- Stiff core of a suction pad for lifting glass. Rubber is moulded onto its underside and rim and seals on a 230 mm circle. Datum: pad axis and upper face.
- A stem ends in a 19.9 mm ball, centred in the datum plane. The pad swivels on it by 5 degrees each way.
- A 4 mm pin, 28 mm long, crosses the ball 4 mm below the plane. The back must keep it from turning freely.
- A cover plate traps the ball, held by six M6 screws on a 130 mm circle that reach 8 mm below the plane.
- Vacuum fitting: G1/8 with 8 mm of thread, 52 mm off the axis.
- Load: 558 N pull at the ball, vacuum up to 72 kPa below.
- Pads hang at the ends of long arms, so mass counts.
- 1,200 a year.

Mass decides the material: a disc 190 mm across and 12 mm thick weighs 0.9 kg in 6061 aluminium and 2.7 kg in steel. At 190 mm it leaves 20 mm of free rubber inside the sealing circle.

The disc is laser-cut, and the details are milled from the upper face. Half of the ball lies in a 20 mm spherical seat, which leaves 2 mm of metal beneath. The seat is closed, so no air can leak past the ball.

The cross pin lies in a slot 34 mm long, 8 mm wide and 8 mm deep. At 5 degrees its ends move 1.2 mm, so it stays 0.8 mm off the floor and 0.8 mm below the cover plate.

The six threads are blind for the same reason as the seat: milled flat-bottomed 11 mm deep and tapped 9.5 mm, they take the screws' 8 mm without opening into the vacuum. Only the G1/8 port goes right through.

CAD program (build123d, mm):

```python
"""Pad back. Its upper face, the datum, lies at z = 18; z runs up along the pad axis."""

from build123d import *

PITCH = {3: 0.5, 4: 0.7, 5: 0.8, 6: 1, 16: 2, 36: 2}
G18 = 9.73
BACK_D, BACK_W, BACK_T = 190, 6, 12
PAD_SCREW_R = 65
PAD_SCREWS = 6
PAD_TAP = 9.5
PAD_DRILL = 11
PAD_PORT_R = 52
BALL_W = BACK_W + BACK_T
BALL_SEAT = 20
BALL_SLOT, BALL_SLOT_DEPTH = (34, 8), 8


def rod(d, z0, z1, mode=Mode.ADD):
    with Locations((0, 0, (z0 + z1) / 2)):
        Cylinder(d / 2, abs(z1 - z0), mode=mode)


def bore(d, z0, z1):
    rod(d, z0, z1, Mode.SUBTRACT)


with BuildPart() as back:
    rod(BACK_D, BACK_W, BALL_W)
    with Locations((0, 0, BALL_W)):
        Sphere(BALL_SEAT / 2, mode=Mode.SUBTRACT)
    with BuildSketch(Plane.XY.offset(BALL_W)):
        SlotOverall(*BALL_SLOT)
    extrude(amount=-BALL_SLOT_DEPTH, mode=Mode.SUBTRACT)
    with PolarLocations(PAD_SCREW_R, PAD_SCREWS):  # M6, blind, so that no screw opens into the vacuum
        bore(6, BALL_W - PAD_TAP, BALL_W)
        bore(6 - PITCH[6], BALL_W - PAD_DRILL, BALL_W)
    with Locations((0, PAD_PORT_R)):
        Hole(G18 / 2)

result = back.part
```
